A crawler's tether plug swings sideways between the two plates of a forked joint. On each plate sits one of these parts, which provides half of the pivot; 300 a year.

Take z = 0 on the plate's outer face, at the pivot's axis. The plate is 5 mm thick with a reamed 8 mm hole. Its face spans x -17 to 16 and y ±15.5, with M2.5 threads at x ±12.3, y ±11.5. Inside, the plug turns on a polymer bush of 8 mm bore, from 5.5 to 9.5 mm below the face. A cable crosses the axis in the middle of the joint, and nothing may reach deeper than 9.7 mm.

The reel may haul the crawler out by this plug with 1000 N, shared by both halves of the pivot. The joint is open to sewage and gets dragged along pipe walls. It must come apart for a new bush.

Each side carries 500 N. A separate pin would need something to hold it in, so I mill pin and cap from one piece of aluminium, anodised black.

The pin is 7.96 mm thick and 9.7 long, which fills the bush and stops short of the cable. The plate supports it to 5 mm below the face, and the bush's middle is at 7.5. So it bends over 2.5 mm: 500 x 2.5 on an 8 mm pin gives 25 MPa, a tenth of what the alloy stands. The bush sees 500/(8 x 4) = 16 MPa.

The load passes from the pin straight into the plate's reamed hole. The four countersunk M2.5 screws only keep the cap on, and their heads lie 0.1 below the surface, out of the way when the joint scrapes along a wall. The cap is 3 mm thick and 32 x 31 mm, with 3.7 mm corners, and covers all but 1 mm of the plate's length.

CAD program (FreeCAD, mm):

```python
"""Swivel cap."""

import FreeCAD as App
import Part
from FreeCAD import Vector

LEAD_IN = 0.5
SUNK = 0.1
LEAD_WAY = 7
KNUCKLE_HALF = 15.5
KNUCKLE_H = 13.2
YAW_PIN_D = 8
SWIVEL_CAP = 32
SWIVEL_CAP_T = 3
SWIVEL_CAP_R = 3.7
SWIVEL_SCREWS = [(x, y) for x in (-12.3, 12.3) for y in (-11.5, 11.5)]
CLEAR = {2: 2.4, 2.5: 2.9, 3: 3.4, 4: 4.5, 5: 5.5}


def sunk(d):
    """Across the countersink for a screw of this size."""
    return 2.24 * d + 2 * SUNK


def countersunk(shape, places, d, depth):
    r = sunk(d) / 2
    tools = []
    for place in places:
        tools.append(Part.makeCylinder(CLEAR[d] / 2, depth, place - Vector(0, 0, depth)))
        tools.append(Part.makeCone(0, r, r, place - Vector(0, 0, r)))
    return shape.cut(tools)


plate = Part.makeBox(SWIVEL_CAP, 2 * KNUCKLE_HALF, SWIVEL_CAP_T, Vector(-SWIVEL_CAP / 2, -KNUCKLE_HALF, 0))
plate = plate.makeFillet(SWIVEL_CAP_R, [e for e in plate.Edges if abs(e.Length - SWIVEL_CAP_T) < 1e-6])

pin_end = LEAD_WAY / 2 - KNUCKLE_H
pin = Part.makeCylinder(YAW_PIN_D / 2 - 0.02, -pin_end, Vector(0, 0, pin_end))
pin = pin.makeChamfer(LEAD_IN, [e for e in pin.Edges if abs(e.CenterOfMass.z - pin_end) < 1e-6])

cap = plate.fuse(pin).removeSplitter()
result = countersunk(cap, [Vector(x, y, SWIVEL_CAP_T) for x, y in SWIVEL_SCREWS], 2.5, SWIVEL_CAP_T)
Part.show(result)
```
